Behind a window in a robot's 2 mm rear skin sits the piece that holds its charge socket, main switch and start button. Datum: the window's centre, x to the right seen from behind.

- The window is 124 x 36 mm. The skin has 3.4 mm holes at x = ±69, for screws put in from outside.
- Socket at x = -44: 20 mm thread, head 24 mm, nut 23 mm across flats.
- Rocker switch at x = -4: cut-out 28.5 x 22 mm; its catches suit a wall of 3 mm.
- Button at x = 36: 19 mm thread, head 22 mm, nut 22 mm across flats.
- The chassis floor is 34 mm below the centre. Vents in the skin begin at x = 79 and must stay open.
- A thumb presses with up to 50 N.
- Outdoor use; 20 a year.

The switch's catches settle the thickness: 3 mm. I cut the panel by laser from 6061-T6, which also gives the rectangular hole its square corners.

It measures 152 x 46 mm, so it laps the window by 14 mm at each end and 5 mm above and below, and ends 3 mm short of the vents. The holes are 0.2 mm over the fittings: 20.2 mm, 28.7 x 22.2 mm and 19.2 mm. At least 15 mm of metal stays between them.

Two M3 threads at x = ±69 go right through the panel, so no loose nuts are needed behind it. A thumb pushes the panel off the skin, and these two screws hold it. Bending at the switch is 50 x 138 / 4 = 1,725 N mm on two strips 23.8 mm wide together, which gives 48 MPa.

CAD program (CadQuery, mm):

```python
"""Panel."""

import cadquery as cq

PANEL_SIZE = (152, 46)
PANEL_T = 3
PANEL_SCREW_X = 69
SOCKET_X, SWITCH_X, BUTTON_X = -44, -4, 36
SOCKET_D, BUTTON_D, SWITCH_CUT = 20, 19, (28.5, 22)  # GX20 socket, 19 mm push button, 31 x 25 rocker switch

panel = (
    cq.Workplane("XY")
    .rect(*PANEL_SIZE)
    .extrude(PANEL_T)
    .edges("|Z")
    .fillet(4)
)

top = cq.Workplane("XY", origin=(0, 0, PANEL_T))
switch = top.center(SWITCH_X, 0).rect(SWITCH_CUT[0] + 0.2, SWITCH_CUT[1] + 0.2).extrude(-PANEL_T)
socket = top.pushPoints([(SOCKET_X, 0)]).circle((SOCKET_D + 0.2) / 2).extrude(-PANEL_T)
button = top.pushPoints([(BUTTON_X, 0)]).circle((BUTTON_D + 0.2) / 2).extrude(-PANEL_T)
screws = top.pushPoints([(PANEL_SCREW_X, 0), (-PANEL_SCREW_X, 0)]).circle(3 / 2).extrude(-PANEL_T)

result = panel.cut(switch).cut(socket).cut(button).cut(screws)
```
